Each side of a robot's elbow ends in an open bearing bore that has to be shut against grinding dust and spatter, to IP54. Design the closure; with two per robot we need 800 a year. From the outer face of the aluminium housing, inward: the face is 79 mm across and the bore is 62 mm. The pivot's end, 22 mm in diameter, comes up to 11 mm below the face and moves against the housing as the elbow bends. A lock nut, 45 mm across, lies 23 mm below. There is no load beyond a knock in handling. The closure is fitted last, and liquid sealant may be used. There is no room in the housing's face for threads that would clear the bore well.

A press fit needs no screws, so the cap is a plain turned disc with a skirt. 6061 bar has nearly the same thermal expansion as the housing, so the fit stays tight when the elbow warms up.

The skirt goes 8 mm into the bore and is 62.08 mm across, 0.08 mm over size. It is 5 mm thick round a 52 mm recess, which saves weight.

The skirt ends 3 mm above the pivot's end, and the recess leaves 10 mm over it, so nothing touches as the elbow bends.

A rim of 72 mm, 3 mm thick, stops the cap at its depth and covers the joint with its sealant. It stays 3.5 mm inside the housing's edge. The cap is painted.

CAD program (build123d, mm):

```python
"""Elbow cap. z runs outward along the pivot from the middle of the arm; the housing's outer face is at z = 121."""

import math
from collections import namedtuple
from build123d import *

Pocket = namedtuple("Pocket", "name circles top floor fit cored island", defaults=(False, 0, 0))
Round = namedtuple("Round", "start outside inside fits cones flares", defaults=((), (), (0, 0), (0, 0)))
LEAD = 0.5  # lead-in chamfer
PRESS = 0.04
PITCH = {3: 0.5, 4: 0.7, 5: 0.8, 6: 1, 8: 1.25, 10: 1.5, 12: 1.75, 16: 2, 27: 2}
ELBOW_Y = 121


def polar(r, angle, about=(0, 0)):
    return (about[0] + r * math.cos(math.radians(angle)), about[1] + r * math.sin(math.radians(angle)))


def slope(angle):
    return math.tan(math.radians(angle))


def belt_arcs(circles):
    """A line drawn taut round circles (x, y, r), anticlockwise: each circle with the angles where it meets and leaves it."""
    leave = [math.degrees(math.atan2(b[1] - a[1], b[0] - a[0]) - math.acos((a[2] - b[2]) / math.dist(a[:2], b[:2]))) for a, b in zip(circles, circles[1:] + circles[:1])]
    return [(c, leave[k - 1], leave[k - 1] + (leave[k] - leave[k - 1]) % 360) for k, c in enumerate(circles)]


def belt(circles):
    with BuildSketch() as sketch:
        if len(circles) == 1:
            with Locations(circles[0][:2]):
                Circle(circles[0][2])
        else:
            arcs = [[polar(c[2], a, c) for a in (meet, (meet + leave) / 2, leave)] for c, meet, leave in belt_arcs(circles)]
            with BuildLine():
                for k, arc in enumerate(arcs):
                    Line(arcs[k - 1][2], arc[0])
                    ThreePointArc(*arc)
            make_face()
    return sketch.sketch


def rounded(corners):
    """A polygon of (x, y, corner radius)."""
    with BuildSketch() as sketch:
        Polygon(*[c[:2] for c in corners], align=None)
        for x, y, *r in corners:
            if r and r[0]:
                fillet(sketch.vertices().sort_by_distance((x, y, 0))[0], r[0])
    return sketch.sketch


def prism(plane, outline, z0, z1, taper=0, edge=0):
    """An outline (a sketch, or circles for a belt) extruded from level z0 to z1, drafted and rounded toward z1."""
    with BuildPart() as block:
        extrude(belt(outline) if isinstance(outline, list) else outline, amount=abs(z1 - z0), dir=(0, 0, 1), taper=taper)
        if edge:
            fillet(block.faces().sort_by(Axis.Z)[-1].edges(), edge)
    solid = block.solid() if z1 > z0 else block.solid().mirror(Plane.XY)
    return plane.offset(z0).location * solid


def spun(corners, plane=Plane.XY):
    """A section of (radius, level, corner radius) revolved about the plane's z."""
    with BuildPart() as body:
        revolve(Plane.XZ * rounded(corners), Axis.Z)
    return plane.location * body.solid()


def rod(d, z0, z1, at=(0, 0), plane=Plane.XY):
    return plane.location * Solid.make_cylinder(d / 2, abs(z1 - z0), Plane((*at, min(z0, z1))))


def tap_drill(d):
    return round(d - PITCH[d] + 0.01, 1)


def drilled_depth(hole):
    """A blind hole is drilled deeper than it is tapped or reamed."""
    return hole.depth + (0 if hole.through or hole.kind == "drill" else 2 * PITCH[hole.d] if hole.kind == "tap" else 1)


def hole_shape(hole):
    r, deep = hole.d / 2, drilled_depth(hole)
    if deep == hole.depth:
        return rod(hole.d, 0, -deep)
    core = tap_drill(hole.d) / 2 if hole.kind == "tap" else r - 0.1
    return spun([(0, 0), (r, 0), (r, -hole.depth), (core, -hole.depth), (core, -deep), (0, -deep - core * slope(20))])


def pocket_shape(p):
    if p.fit and not p.island and len(p.circles) == 1:
        x, y, r = p.circles[0]
        return Pos(x, y) * spun([(0, p.top), (r + LEAD, p.top), (r, p.top - LEAD), (r, p.floor), (0, p.floor)])
    room = prism(Plane.XY, p.circles, p.floor, p.top)
    return room.cut(rod(p.island, p.floor, p.top, p.circles[0][:2])) if p.island else room


def machine(sides):
    """Takes the faces, bores and holes of each side off the part that is being built."""
    for plane, features in sides.values():
        for f in features:
            if isinstance(f, Pocket):
                add(plane.location * pocket_shape(f), mode=Mode.SUBTRACT, clean=False)
            else:
                hole = hole_shape(f)
                add([plane.location * Pos(x, y, f.top) * hole for x, y in f.spots], mode=Mode.SUBTRACT, clean=False)


def jig_drill(holes):
    for h in holes:
        place = Plane(h.at, z_dir=-Vector(h.along)).location
        add(place * hole_shape(h), mode=Mode.SUBTRACT, clean=False)
        if h.sink:
            add(place * spun([(0, 0), (h.sink / 2, 0), (0, -h.sink / 2)]), mode=Mode.SUBTRACT, clean=False)


def stepped(start, steps, cones, inside=False):
    """The (radius, level) corners along steps of (diameter, up to), with a lead-in on each standing edge, and cones of 25 degrees at the ends."""
    way, corners = (-1 if inside else 1), []
    for k, (d, end) in enumerate(steps):
        r = d / 2
        before = way * (d - steps[k - 1][0]) / 2 if k else 1
        after = way * (d - steps[k + 1][0]) / 2 if k + 1 < len(steps) else 1
        first, last = (LEAD * (d > 0 and rise > 0.8) for rise in (before, after))
        corners += [(r - way * first, start), (r, start + first)] if first else [(r, start)]
        corners += [(r, end - last), (r - way * last, end)] if last else [(r, end)]
        start = end
    for edge, behind, length in ((0, 1, cones[0]), (-1, -2, -cones[1])):
        if length:
            r, z = corners[behind][0], corners[edge][1]
            corners[edge], corners[behind] = (r - way * abs(length) * slope(25), z), (r, z + length)
    return corners


def outside_of(piece):
    return stepped(piece.start, piece.outside, piece.cones)


def inside_of(piece):
    return stepped(piece.start, piece.inside or [(0, piece.outside[-1][1])], piece.flares, inside=True)


def turned(piece):
    """Revolves a turned piece's section into the part that is being built."""
    revolve(Plane.XZ * rounded(outside_of(piece) + inside_of(piece)[::-1]), Axis.Z)


ELBOW_CAP = Round(ELBOW_Y - 8, [(62 + 2 * PRESS, ELBOW_Y), (72, ELBOW_Y + 3)], [(52, ELBOW_Y - 1), (0, ELBOW_Y + 3)])
piece = ELBOW_CAP
sides = None
jig = ()

with BuildPart() as part:
    turned(piece)
    machine(sides or {})
    jig_drill(jig)

result = part.part
```
